Behind the dark front panel of a delivery robot, LEDs must show as six evenly lit bars at the left end. Design the light piece. y runs left from the centreline, z up from the ground. The 3 mm panel has six openings, 6 mm high with 2.2 mm corners, 12.5 mm apart about z 434. All end at y 196; from top to bottom they are 16, 21, 26, 31, 36 and 41 mm long. The panel sits in a window of the white shell that ends at y 204 and at z 389.5 and 478.5, and your piece should bridge that joint. The front is bowed 1,000 mm in plan, with an 80 mm corner from y 194, and 1,900 mm in height, where it is fullest at z 380. The LED board, 34 × 96 mm, stands square at y 178, z 434, 22 mm behind the outer skin, on two 2.9 mm tapping screws 86 mm apart. Rain outside. 300 a year.

The piece must scatter light, fill six openings and hold the board. Its back follows a double curve, and 300 a year don't pay for a mould, so it is printed solid in natural PETG, whose layers scatter the light.

A 3 mm plate, 68 × 109 mm, lies against the inside of panel and shell. It overlaps the window by 10 mm at top, bottom and outer end, so one bond holds both and closes the joint. Six bars rise from it through the panel, with 0.25 mm of air all round, and end 0.2 mm below the skin, where they don't catch dirt or cloths.

Two 8 mm stems reach back 14 and 17 mm to the board's plane, because the board is flat and the front is not. Their 2.3 mm holes take the tapping screws. Printed on its side, the layers run along plate and stems, so the screws don't split the stems from the plate.

The part in CadQuery (millimetres):

```python
"""Left lamp.

The nose points to -x, and y runs to the robot's right, so this lamp lies at negative y; z is the height over the ground.
"""

import math
import cadquery as cq

WALL = 3  # formed covers
BOND = 0.1
HALF_WIDTH, NOSE_X, TAIL_X, BELLY_Z = 264, 357, 342, 380  # the body where it is fullest
SIDE_LEAN_R, NOSE_LEAN_R, TAIL_LEAN_R = 5200, 1900, 2900  # the walls curve in above and below
SIDE_BOW_R, NOSE_BOW_R, TAIL_BOW_R = 7000, 1000, 1300  # and bow out in plan
NOSE_CORNER_R, TAIL_CORNER_R = 80, 72
LAMP_H = 89
LAMP_Z = 434
BARS, BAR_PITCH, BAR_H, BAR_END_Y, BAR_TOP_L, BAR_STEP = 6, 12.5, 6, 196, 16, 5
FAR = 900
LAMP_BOARD_X = -318
LAMP_BOARD_Y = 178
LAMP_SCREW_PITCH = 86

NOSE_PLANE = cq.Plane(origin=(0, 0, 0), xDir=(0, -1, 0), normal=(-1, 0, 0))


def panel(width, height, radius, at):
    """A block with rounded corners that runs from the body's middle out through the nose."""
    return cq.Workplane(NOSE_PLANE).center(*at).rect(width, height).extrude(FAR).edges("|X").fillet(radius)


def plan_arcs(z, inset=0):
    """The plan at height z: half width, and for nose and tail the corner's start, middle and end and the tip."""
    lean = (z - BELLY_Z) ** 2 / 2
    half, side_r, ends = HALF_WIDTH - lean / SIDE_LEAN_R - inset, SIDE_BOW_R - inset, []
    for way, tip, lean_r, bow_r, corner_r in (
        (-1, NOSE_X, NOSE_LEAN_R, NOSE_BOW_R, NOSE_CORNER_R),
        (1, TAIL_X, TAIL_LEAN_R, TAIL_BOW_R, TAIL_CORNER_R),
    ):
        tip, bow_r, corner_r = tip - lean / lean_r - inset, bow_r - inset, corner_r - inset
        side_centre, end_centre = cq.Vector(0, half - side_r, 0), cq.Vector(tip - bow_r, 0, 0)
        span = end_centre - side_centre
        along = ((side_r - corner_r) ** 2 - (bow_r - corner_r) ** 2 + span.Length**2) / (2 * span.Length)
        across = math.sqrt((side_r - corner_r) ** 2 - along**2)
        u = span.normalized()
        centre = side_centre + u * along + cq.Vector(u.y, -u.x, 0) * across
        a, b = (centre - side_centre).normalized(), (centre - end_centre).normalized()
        spots = [centre + n * corner_r for n in (a, (a + b).normalized(), b)] + [cq.Vector(tip, 0, 0)]
        ends.append([cq.Vector(way * p.x, p.y, z) for p in spots])
    return half, *ends


def outline(z, inset=0):
    """Eight tangent arcs: two sides, nose, tail and four corners."""
    half, nose, tail = plan_arcs(z, inset)

    def left(*spots):
        return [cq.Vector(p.x, -p.y, p.z) for p in spots]

    side = [tail[0], cq.Vector(0, half, z), nose[0]]
    arcs = [
        side,
        nose[:3],
        [nose[2], nose[3], *left(nose[2])],
        left(*nose[2::-1]),
        left(*side[::-1]),
        left(*tail[:3]),
        [*left(tail[2]), tail[3], tail[2]],
        tail[2::-1],
    ]
    return cq.Wire.assembleEdges([cq.Edge.makeThreePointArc(*a) for a in arcs])


def hull(inset=0):
    """The whole body as one solid; every cover is cut from it."""
    return cq.Solid.makeLoft([outline(z, inset) for z in range(60, 761, 140)])


def hull_wall(outer=0, thickness=WALL):
    return cq.Workplane(obj=hull(outer).cut(hull(outer + thickness)))


def lamp_bars(grow=0):
    """Six stacked bars at one end of the lamp panel, longer toward the bottom."""
    bars = []
    for k in range(BARS):
        length = BAR_TOP_L + k * BAR_STEP
        at = (BAR_END_Y - length / 2, LAMP_Z + BAR_PITCH * ((BARS - 1) / 2 - k))
        bars.append(panel(length + 2 * grow, BAR_H + 2 * grow, 2.2 + grow, at).val())
    return cq.Compound.makeCompound(bars)


def make_left_lamp():
    """Six light bars on a plate that is bonded behind lamp panel and shell."""
    bars = hull_wall(0.2, WALL + 1).intersect(lamp_bars(-0.25))
    bosses = [(LAMP_BOARD_Y, LAMP_Z + k * LAMP_SCREW_PITCH / 2) for k in (-1, 1)]
    board = cq.Workplane(NOSE_PLANE).workplane(offset=-LAMP_BOARD_X)
    stems = board.pushPoints(bosses).circle(8 / 2).extrude(20).intersect(cq.Workplane(obj=hull(WALL + 1)))
    screw_holes = (
        cq.Workplane(NOSE_PLANE)
        .workplane(offset=-LAMP_BOARD_X)
        .pushPoints(bosses)
        .circle(2.3 / 2)
        .extrude(9.5)
    )
    return (
        hull_wall(WALL + BOND, WALL)
        .intersect(panel(68, LAMP_H + 20, 8, (LAMP_BOARD_Y + 2, LAMP_Z)))
        .union(bars)
        .union(stems)
        .cut(screw_holes)
    )


result = make_left_lamp()
```
